- Job: closes an opening in the underside of a spraying drone's body, below an arm's socket, against spray and hosing.
- Datum: the opening's inner end, on its centre line, at the body's underside.
- Opening: 118.6 mm long, 40.7 wide, corners R1.
- Land round it: 1.9 mm wide at the outer end, at least 3.6 elsewhere.
- Two bosses with M3 threads hang in the opening, at 6.9 and 82.9 mm from the datum. They are 8 mm across, and their faces lie 0.5 mm inside the underside.
- The arm's trough begins 13.7 mm inside.
- A soft seal lies between lid and land and works at 2.0 mm thickness.
- Exposed to pesticide, sun, stones and 0 to 45 °C; taken off for repairs.
- 6,000 a year.

The seal needs an even 2 mm all round, but there are only two screws, both on the centre line. So the lid must be stiff and must set the gap itself. I mould it in PA6-GF30, as a 1.2 mm plate with a 9 mm rim standing up into the opening. The rim has 0.3 mm of play at its root, so it also locates the lid.

Two 7 mm pads, 2.5 mm high, stop on the bosses. As these lie 0.5 mm inside, 2.0 mm remains for the seal however hard the screws are tightened. Three cross ribs, 8 mm high, stand beside the screws and lead their pull out to the rim.

The plate reaches 3.2 mm past the opening. At the outer end that covers the narrow land and overhangs it slightly. The rim has 2 degrees of draft outside and 1 inside, and inside corners are R0.6. The screw holes are 3.4 mm.

CAD program (CadQuery, mm):

```python
"""Channel lid. A stiff tray whose rim is its pilot in the channel; ribs lead the screws' pull to it. Its two pads stop on the body's bosses, and so set the gasket's squeeze.
x counts outward from the aircraft's centre, and z up into the body from the plate's upper face; the brief's datum is at x = 60.1, y = 0, z = 2."""

import math
import cadquery as cq

BODY_HALF = 33
SILL = (178.4, 181)
SOCKET_AF = 34.2
SOCKET_HALF = SOCKET_AF / math.sqrt(3)
CHANNEL_HALF, CHANNEL_FROM = SOCKET_HALF + 0.6, 60.1  # the mould leaves a channel under each arm, which a lid shuts
LID_SCREWS, LID_BOSS_D, LID_WALL, LID_RIM, LID_PLAY = [(67, 0), (143, 0)], 8, 1.2, 9, 0.3  # into bosses under the troughs
LID_LAND = 3.2
LID_CORNER = 3
LID_GASKET_SET = 2

CHANNEL_TO, LID_FLANGE = SILL[0] + 0.3, -BODY_HALF - LID_GASKET_SET
LID_BOSS_Z, LID_RIBS = LID_FLANGE + 2.5, [x + side * (LID_BOSS_D / 2 + 1.5) for x, _ in LID_SCREWS for side in (-1, 1)][1:]


def tapered(grow, corner, z, height, draft, up=1):
    """Stands a drafted extrusion of the channel's plan on the plane at z."""
    plan = (
        cq.Sketch()
        .rect(CHANNEL_TO - CHANNEL_FROM + 2 * grow, 2 * (CHANNEL_HALF + grow))
        .vertices()
        .fillet(corner)
    )
    plane = cq.Plane(origin=((CHANNEL_FROM + CHANNEL_TO) / 2, 0, z), xDir=(1, 0, 0), normal=(0, 0, up))
    return cq.Workplane(plane).placeSketch(plan).extrude(height, taper=draft)


plate = tapered(LID_LAND, LID_CORNER, 0, LID_WALL, 3, up=-1)
rim = tapered(-LID_PLAY, 1.5, 0, LID_RIM, 2)
pocket = tapered(-LID_PLAY - LID_WALL, 1, LID_RIM, LID_RIM, 1, up=-1)
ribs = (
    cq.Workplane("XY")
    .pushPoints([(x, 0) for x in LID_RIBS])
    .rect(LID_WALL, 2 * (CHANNEL_HALF - 1.2))
    .extrude(LID_RIM - 1, taper=1)
)
bosses = (
    cq.Workplane("XY")
    .pushPoints(LID_SCREWS)
    .circle((LID_BOSS_D - 1) / 2)
    .extrude(LID_BOSS_Z - LID_FLANGE, taper=2)
)
holes = (
    cq.Workplane("XY", origin=(0, 0, -LID_WALL))
    .pushPoints(LID_SCREWS)
    .circle(3.4 / 2)
    .extrude(LID_WALL + LID_RIM)
)

# the feet of the rim, ribs and bosses, and the ribs' ends at the rim
inside_corners = cq.selectors.BoxSelector(
    (CHANNEL_FROM, -CHANNEL_HALF, -0.1), (CHANNEL_TO, CHANNEL_HALF, 0.1)
)
for y0, y1 in ((1.2 - CHANNEL_HALF, 2 - CHANNEL_HALF), (CHANNEL_HALF - 2, CHANNEL_HALF - 1.2)):
    inside_corners = inside_corners + cq.selectors.BoxSelector(
        (LID_RIBS[0] - LID_WALL, y0, 0.1), (LID_RIBS[-1] + LID_WALL, y1, LID_RIM - 0.9)
    )

result = (
    plate.union(rim)
    .cut(pocket)
    .union(ribs)
    .union(bosses)
    .edges(inside_corners)
    .fillet(LID_WALL / 2)
    .cut(holes)
)
```
